Design the side guide for the battery bay of an outdoor cart, where batteries 217 mm wide and 11.5 kg in mass are pushed in by hand from both ends and must not rattle sideways, with jolts of about 110 N. From the middle of the 750 mm long steel floor, M4 tapped holes lie 119 mm to the side, at 90 and 270 mm toward each end; in the same line, 8 mm screw tips may stand 4 mm out of the floor at 240 and 300 mm. The side wall is 137 mm from the centreline and a connector hangs 16.8 mm above the floor; battery widths vary by a millimetre or so, and 400 guides are needed a year.

A battery is pushed in blind, so the guide has to catch it, then hold it closely. I use one straight PP strip, 740 mm long, which serves both batteries and slides without scraping their cases.

It is 20 mm wide and centred on the tapped holes, so its inner face lies 109 mm out, 0.5 mm from the battery. The four fixing holes are 7 mm for M4 screws, which gives 1.5 mm of adjustment each way. A button head of 7.6 mm would barely bridge such a hole, so each screw gets a washer 12 mm wide and 1.6 mm thick. Holes of 12 mm clear the screw tips over that whole range.

At each end the inner face tapers back by 18 mm over 55 mm, with a rounded start, so its tips stand 18.5 mm clear of the battery. The height of 10 mm leaves room for washers and screw heads under the connector: they reach 13.8 mm above the floor. The strip is laser-cut from 10 mm plate, and the fixing holes are drilled.

The part in CadQuery (millimetres):

```python
"""Battery runner. Its origin is on the floor, 119 mm to the side of the floor's middle; the battery lies toward -x."""

import cadquery as cq

SET_HOLE = 7
RUNNER_W = 20
RUNNER_H = 10
RUNNER_L = 740
RUNNER_LEAD = 55
RUNNER_TIP = 2
RUNNER_HOLES = (-270, -90, 90, 270)
HITCH_ROWS, TIP_ROOM = (240, 300), 12  # rows of screw tips that stand out of the floor, and the holes that clear them

half, end = RUNNER_W / 2, RUNNER_L / 2
tip = [(-half, end - RUNNER_LEAD), (half - RUNNER_TIP, end), (half, end)]
corners = tip + [(x, -y) for x, y in tip[::-1]]
outline = cq.Sketch().polygon(corners + corners[:1]).vertices("<X").fillet(20).reset()

runner = (
    cq.Workplane("XY")
    .placeSketch(outline)
    .extrude(RUNNER_H)
    .faces(">Z")
    .workplane(origin=(0, 0, 0))
    .pushPoints([(0, y) for y in RUNNER_HOLES])
    .hole(SET_HOLE)
    .faces(">Z")
    .workplane(origin=(0, 0, 0))
    .pushPoints([(0, way * y) for y in HITCH_ROWS for way in (-1, 1)])
    .hole(TIP_ROOM)
)

result = runner
```
